This piece closes each end of a ball-guided slider and turns two rows of balls back into it. 60,000 a year, one design for both ends.

Heights from the rail's base, depth from the slider's end face:
- 4 mm balls turn from the rail's races (±23.5 mm) to 4.4 mm return holes (±15.5 mm), all 17 mm high. A separate half-round guide, radius 2.25 mm and 6 mm long, forms the inside of each turn.
- Rail: walls at ±24 mm, floor 8.2 mm high, rising into each wall in a cove of 8 mm radius. Races of 2 mm radius have a groove 1.5 mm wide, out to ±26.1 mm.
- Slider: 20 mm bore, 24 mm high, at one end only 2 mm deep; 3 mm holes at ±20 mm, 22 mm high, 3 mm deep; M3 screws at ±16 mm, 24.5 mm high.
- A 15 mm screw turns in the middle.
- A grease fitting, barbed 3 mm shank, enters from the side above the rail and must feed both ball rows and the screw.

Curved ball channels and grease ways in one small piece mean moulding, and acetal slides well against steel balls.

The cap is 12 mm deep. Each turn is a half-round channel, 4.4 mm across on a 4 mm radius. A scoop of 1.7 mm radius runs in the rail's race, 0.3 mm clear. From it a nose 0.9 mm wide dips into the groove, 0.2 mm short of its bottom, and lifts the balls onto the curve.

A step at the joint would catch balls, so two 2.9 mm pegs hold the cap to 0.05 mm either way and stop it turning. The 19.8 mm spigot, with 0.1 mm of play all round, centres it only roughly.

The grease fitting presses into a 2.95 mm hole made by the mould's one side pin. Behind it a well feeds ducts in the joint face, leading to both return holes and, through a notch in the spigot, to the screw.

Pockets from the outer face leave a 2 mm floor, 1.1 mm under the ducts, and side walls of 1.2 to 2.3 mm in most places, against sink marks.

CAD program (build123d, mm):

```python
"""End cap. x lies across the rail, y is the height above its base, and z runs away from the slider's end face."""

import math
from build123d import *

AXIS_Z = 24
LEAD_IN = 0.5  # chamfer on the spigot and the pegs
DRAFT = 1
CLEARANCE = {2.5: 2.9, 3: 3.4, 5: 5.5}  # ISO 273 medium
GUIDE_BALL = 4
RACE_X = 23.5
RACE_Z = 17
TURN_R, RETURN_D = 4, 4.4  # turn in the cap and return hole
TURN_X, RETURN_X = RACE_X - TURN_R, RACE_X - 2 * TURN_R
BELLY_X = 10
STACK_X = 16
STACK_Z = 24.5
PEG_X = 20
PEG_Z = 22
CAP_T = 12
CAP_W = 45.4
TOWER_W, TOWER_Z, SHOULDER_Z, STACK_R = 23, 38.5, 30.3, 1.2
STACK_BELLY_Z, STACK_BILGE_Z = 8.9, 13.1
CAP_BORE, CAP_WALL, SPIGOT_D, SPIGOT_L = 16.4, 2, 19.8, 1.8
SCOOP_R = 1.7
SCOOP_START = 3.4
NOSE_W, NOSE_REACH, NOSE_START, NOSE_END = 0.9, 2.4, 1.7, 6  # the scoop's nose begins outside the balls' path and picks them up on the turn's own curve
PEG_D, PEG_L = 2.9, 2.5
GUIDE_R, GUIDE_L, GUIDE_PLAY = 2.25, 6, 0.1
NIPPLE_Z = 35.4
NIPPLE_SHANK = 3
NIPPLE_GRIP = 0.05
WELL_X, WELL_W, WELL_L, WELL_DEPTH = 4, 2.6, 3.8, 10  # behind the nipple
DUCT_W, DUCT_DEPTH, OUTLET_W = 1.8, 0.9, 1.2  # from the well to both ball loops and to the screw
UP = (Align.CENTER, Align.CENTER, Align.MIN)
SIDES = (1, -1)


def both_sides(half):
    return [*half, *[(-x, z) for x, z in reversed(half)]]


def turned(profile):
    """A solid of revolution about Z through the points (radius, z)."""
    with BuildPart() as solid:
        with BuildSketch(Plane.XZ):
            Polygon(*profile, align=None)
        revolve(axis=Axis.Z)
    return solid.part


def stack_corners(width):
    return both_sides([(BELLY_X, STACK_BELLY_Z), (width / 2, STACK_BILGE_Z), (width / 2, SHOULDER_Z), (TOWER_W / 2, SHOULDER_Z), (TOWER_W / 2, TOWER_Z)])


def stack_outline(width):
    """The cap's stepped outline."""
    with BuildSketch() as outline:
        Polygon(*stack_corners(width), align=None)
        fillet(outline.vertices(), STACK_R)
    return outline.sketch


BELLY_POCKET = [(1, 10.5), (9.6, 10.5), (15.4, 12.5), (15.4, 13.5), (13.2, 14), (11.8, 15.8), (11.8, 19.4), (9.6, 19.4), (7.2, 16.2), (4.2, 14.4), (1, 13.7)]
TURN_POCKET = [(13.2, 16.4), (14.4, 15), (20.6, 15), (20.6, 20.1), (13.2, 20.1)]
TOWER_POCKET = [(1, 34.4), (4.2, 33.6), (7.2, 31.8), (9.5, 29.8), (9.5, 36.6), (1, 36.6)]
WAIST_POCKET = [(10.1, 21.3), (12.4, 21.3), (12.4, 26.3), (14.4, 28.5), (9.2, 28.5), (10.1, 25.5)]
FLANK_POCKET = [(18.4, 21.4), (21, 21.4), (21, 28.6), (17.6, 28.6), (19.4, 26.2), (19.4, 23.2)]
UNDER_NIPPLE = [(6, 32.8), (9.7, 29.6), (9.7, 32.8)]
BESIDE_NIPPLE, BESIDE_DEPTH = [(6.6, 34), (9.7, 34), (9.7, 36.8), (6.6, 36.8)], 3
POCKET_R = 0.5


def pocket(points, side, face, depth):
    with BuildPart() as core:
        with BuildSketch(Plane.XY.offset(face)) as outline:
            Polygon(*[(side * x, y) for x, y in points][::side], align=None)
            fillet(outline.vertices(), POCKET_R)
        extrude(amount=-depth, taper=DRAFT)
    return core.part


def core_pin(d, start, end):
    """A drafted hole along Z, of diameter d at start."""
    return turned([(0, start), (d / 2, start), (d / 2 + abs(end - start) * math.tan(math.radians(0.6 * DRAFT)), end), (0, end)])


def ball_turn():
    """The half-round channel in a cap, with the seat of the return guide, about the Y axis."""
    r = RETURN_D / 2
    with BuildPart() as channel:
        with BuildSketch():
            Polygon((0, -r - 0.1), (TURN_R, -r), (TURN_R, r), (0, r + 0.1), align=None)
            with Locations((TURN_R, 0)):
                Circle(r)
            Rectangle(GUIDE_R + GUIDE_PLAY, GUIDE_L + 2 * GUIDE_PLAY, align=(Align.MIN, Align.CENTER))
        revolve(axis=Axis.Y)
        split(bisect_by=Plane.XY)
    return channel.part


def nipple_hole(reach=TOWER_W):
    with BuildPart() as hole:
        with BuildSketch(Plane.YZ.offset(WELL_X)), Locations((NIPPLE_Z, CAP_T / 2)):
            Circle((NIPPLE_SHANK - NIPPLE_GRIP) / 2)
        extrude(amount=reach)
    return hole.part


def grease_ways():
    """From a well behind the nipple, a ring in the joint face leads to both return holes, and through a notch in the spigot to the screw."""
    start = Vector(RETURN_X, RACE_Z - AXIS_Z)
    with BuildPart() as ways:
        with BuildSketch(), Locations((WELL_X, NIPPLE_Z)):
            SlotOverall(WELL_L, WELL_W, rotation=90)
        extrude(amount=WELL_DEPTH, taper=DRAFT)
        with BuildSketch(), Locations((0, AXIS_Z)):
            Circle(SPIGOT_D / 2 + DUCT_W)
            for s in SIDES:
                Rectangle(start.length, DUCT_W, rotation=math.degrees(math.atan2(start.Y, s * start.X)), align=(Align.MIN, Align.CENTER))
            Circle(SPIGOT_D / 2, mode=Mode.SUBTRACT)
        extrude(amount=DUCT_DEPTH)
        with Locations((0, AXIS_Z, -SPIGOT_L)):
            Box(OUTLET_W, (SPIGOT_D + DUCT_W) / 2, SPIGOT_L + DUCT_DEPTH, align=(Align.CENTER, Align.MAX, Align.MIN))
    return ways.part


def stub(d, length):
    """A chamfered spigot down from z = 0."""
    return turned([(0, -length), (d / 2 - LEAD_IN, -length), (d / 2, LEAD_IN - length), (d / 2, 0), (0, 0)])


def cap_outside():
    """The cap without the hollows that open toward the slider."""
    outline, spigot, peg = stack_outline(CAP_W), stub(SPIGOT_D, SPIGOT_L), stub(PEG_D, PEG_L)
    with BuildPart() as cap:
        extrude(outline, amount=CAP_T, taper=DRAFT)
        with BuildSketch(), Locations((0, RACE_Z)):
            SlotCenterToCenter(2 * RACE_X, 2 * SCOOP_R)
        extrude(amount=CAP_T, taper=DRAFT)
        with BuildSketch(), Locations((0, RACE_Z)):
            SlotOverall(2 * (RACE_X + NOSE_REACH), NOSE_W)
        extrude(amount=NOSE_END)
        for s in SIDES:
            for points in (BELLY_POCKET, WAIST_POCKET, FLANK_POCKET):
                add(pocket(points, s, CAP_T, CAP_T - CAP_WALL), mode=Mode.SUBTRACT)
            add(pocket(TURN_POCKET, s, CAP_T, CAP_T - CAP_WALL - TURN_R - RETURN_D / 2), mode=Mode.SUBTRACT)
        add(pocket(TOWER_POCKET, -1, CAP_T, CAP_T - CAP_WALL), mode=Mode.SUBTRACT)
        add(pocket(UNDER_NIPPLE, 1, CAP_T, CAP_T - CAP_WALL), mode=Mode.SUBTRACT)
        add(pocket(BESIDE_NIPPLE, 1, CAP_T, BESIDE_DEPTH), mode=Mode.SUBTRACT)
        with Locations((0, AXIS_Z)):
            add(spigot)
        with Locations(*[(s * PEG_X, PEG_Z) for s in SIDES]):
            add(peg)
    return cap.part


def cap_hollows():
    """Bore, screw holes, ball turns and grease ways; the scoops and their noses are cut back to a land."""
    channel, ways = ball_turn(), grease_ways()
    bore, screw_hole = core_pin(CAP_BORE, CAP_T, -SPIGOT_L), core_pin(CLEARANCE[3], CAP_T, 0)
    with BuildPart() as hollows:
        with Locations(*[(s * (RACE_X + SCOOP_R), RACE_Z) for s in SIDES]):
            Box(2 * SCOOP_R, GUIDE_BALL, SCOOP_START, align=UP)
        with Locations((0, RACE_Z, NOSE_START)):
            Box(2 * (RACE_X + NOSE_REACH), NOSE_W, NOSE_END, align=UP, mode=Mode.SUBTRACT)
        add(ways)
        with Locations((0, AXIS_Z)):
            add(bore)
        for s in SIDES:
            with Locations((s * STACK_X, STACK_Z)):
                add(screw_hole)
            with Locations((s * TURN_X, RACE_Z)):
                add(channel)
    return hollows.part


outside, hollows, hole = cap_outside(), cap_hollows(), nipple_hole()
with BuildPart() as cap:
    add(outside)
    add(hollows, mode=Mode.SUBTRACT)
    add(hole, mode=Mode.SUBTRACT)

result = cap.part
```
